- Body of a wiring box that rides on a router's carriage, accelerating at up to 18 m/s² in fine wood dust.
- Separate plates close its floor, roof and rear; the rear lid seals on a gasket and is opened for service.
- Room: 199 mm deep between a motor in front and a plate behind.
- Datum: bottom middle of the wall that faces the motor; positions are (across, up).
- On this wall: a circuit board on posts at (-64 and 24, 171 and 229); a 190 mm terminal strip with M5 screws at (-105 and 65, 80); a stay outside with M5 screws at (-72, 188 and 220); a cable membrane for a 90 x 64 opening at (150, 225); welded on inside, an M6 earth stud at (120, 120), since 380 V cables pass through the box, and a bar for cable ties at (176.5, 35).
- On the side wall at -217.5 across: four spare M3 posts, 120 and 146 behind the datum and 122 and 220 up; blanking grommets in two 12 mm holes, 97 and 150 behind it and 179 up.
- Lid screws: M5 at ±203.5, heights 30 and 255.
- 200 a year.

Service from the rear and equipment on the front wall suggest one wrapped sheet: front, two sides and two returns that frame the lid. It is 2 mm DC01, laser-cut with all its holes and folded four times, so of its six sides only floor and roof need welding.

At 170 mm deep it leaves room for lid, gasket and screw heads within the 199. The 435 mm width puts the circuit board and the cable opening side by side. The returns are 22 mm wide, enough for the gasket and for clinch nuts set 14 mm in from the side.

Clinch nuts also take the strip and the stay, since 2 mm sheet is too thin for M5 threads under constant shaking. The board stands on pressed-in posts. One side wall has four more posts, which carry nothing, and two 12 mm holes, which blanking grommets close. The posts are threaded right through, so each of these four needs an M3 screw to keep the dust out.

The part in OpenSCAD (millimetres):

```openscad
// Junction box.

$fn = 96;
eps = 0.01;

CLINCH_D = 6.4;  // clinch nuts: hole
SHEET = 2;
Y_BAR_T = 12;
BEDDING_T = 3;
SEAT_T = Y_BAR_T + BEDDING_T;
SHAFT_OUT = 84;
MOTOR_PLATE_T = 15;
BEAM_Z = 1255;
BEAM_H = 280;
BEAM_TOP = BEAM_Z + BEAM_H / 2;
SHELF_TOP = BEAM_TOP + SEAT_T + SHAFT_OUT - MOTOR_PLATE_T;
BOX_AT = [-1490, -68, 1503];
BOX_W = 435;
BOX_D = 170;
BOX_H = 285;
BOX_RETURN = 22;
BOX_SLOT = [90, 64];
BOX_SLOT_AT = [150, 225];
BOX_LID_SCREWS = [30, 255];
BOX_PLUG_D = 12;
BOX_PLUGS = grid([-150, -97], [-BOX_W / 2], [179]);
BOX_SIDE_POSTS = grid([-146, -120], [-BOX_W / 2], [122, 220]);
BOX_STAY_Y = -140;
BOX_STAY_UP = [212, 244];
BOARD_HOLES = [pair(44), pair(29)];
BOARD_AT = [-20, 200];
STANDOFF_D = 4.2;
WINDOW_R = 10;

BOX_STAY_AT = [BOX_AT.x, BOX_STAY_Y, SHELF_TOP];
BOARD_POSTS = grid([0], [for (y = BOARD_HOLES[0]) BOARD_AT[0] + y], [for (z = BOARD_HOLES[1]) BOARD_AT[1] + z]);
TERMINAL_AT = [-20, 80];
TERMINAL_HOLES = pair(85);
BOX_STAY_NUTS = [for (up = BOX_STAY_UP) BOX_STAY_AT + [0, 0, up] - BOX_AT];
TERMINAL_NUTS = grid([0], [for (y = TERMINAL_HOLES) TERMINAL_AT[0] + y], [TERMINAL_AT[1]]);

// Directions in which holes run
TO_FRONT = [0, 90, 0];   // +X
TO_REAR = [0, -90, 0];   // -X
TO_LEFT = [-90, 0, 0];   // +Y

function pair(half, middle = 0) = [middle - half, middle + half];

// Every point that these coordinates give.
function grid(xs, ys, zs) = [for (x = xs, y = ys, z = zs) [x, y, z]];

function lid_screws(width, depth, heights) =
    grid([-depth], pair(width / 2 - BOX_RETURN / 2 - 3), heights);

// Plain holes that start at the points and run that way.
module holes(points, d, depth, way) {
    for (p = points)
        translate(p)
            rotate(way)
                translate([0, 0, -eps])
                    cylinder(d = d, h = depth + 2 * eps);
}

// A rectangle between these pairs of coordinates, with its corners eased.
module panel(xs, ys, radius = 3) {
    offset(r = radius)
        offset(delta = -radius)
            translate([xs[0], ys[0]])
                square([xs[1] - xs[0], ys[1] - ys[0]]);
}

// An opening for cables.
module window(size, at = [0, 0]) {
    panel(pair(size[0] / 2, at[0]), pair(size[1] / 2, at[1]), WINDOW_R);
}

// The section of a sheet casing: closed toward +X, with its rear edges turned in.
module casing(width, depth, turn_in) {
    difference() {
        panel([-depth, 0], pair(width / 2), 2 * SHEET);
        panel([SHEET - depth, -SHEET], pair(width / 2 - SHEET), SHEET);
        translate([-depth - eps, turn_in - width / 2])
            square([SHEET + 2 * eps, width - 2 * turn_in]);
    }
}

difference() {
    linear_extrude(BOX_H) casing(BOX_W, BOX_D, BOX_RETURN);
    holes(lid_screws(BOX_W, BOX_D, BOX_LID_SCREWS), CLINCH_D, SHEET, TO_FRONT);
    holes(BOARD_POSTS, STANDOFF_D, SHEET, TO_REAR);
    holes(concat(TERMINAL_NUTS, BOX_STAY_NUTS), CLINCH_D, SHEET, TO_REAR);
    holes(BOX_SIDE_POSTS, STANDOFF_D, SHEET, TO_LEFT);
    holes(BOX_PLUGS, BOX_PLUG_D, SHEET, TO_LEFT);
    translate([-SHEET - eps, 0, 0])
        rotate([90, 0, 90])
            linear_extrude(SHEET + 2 * eps)
                window(BOX_SLOT, BOX_SLOT_AT);
}
```
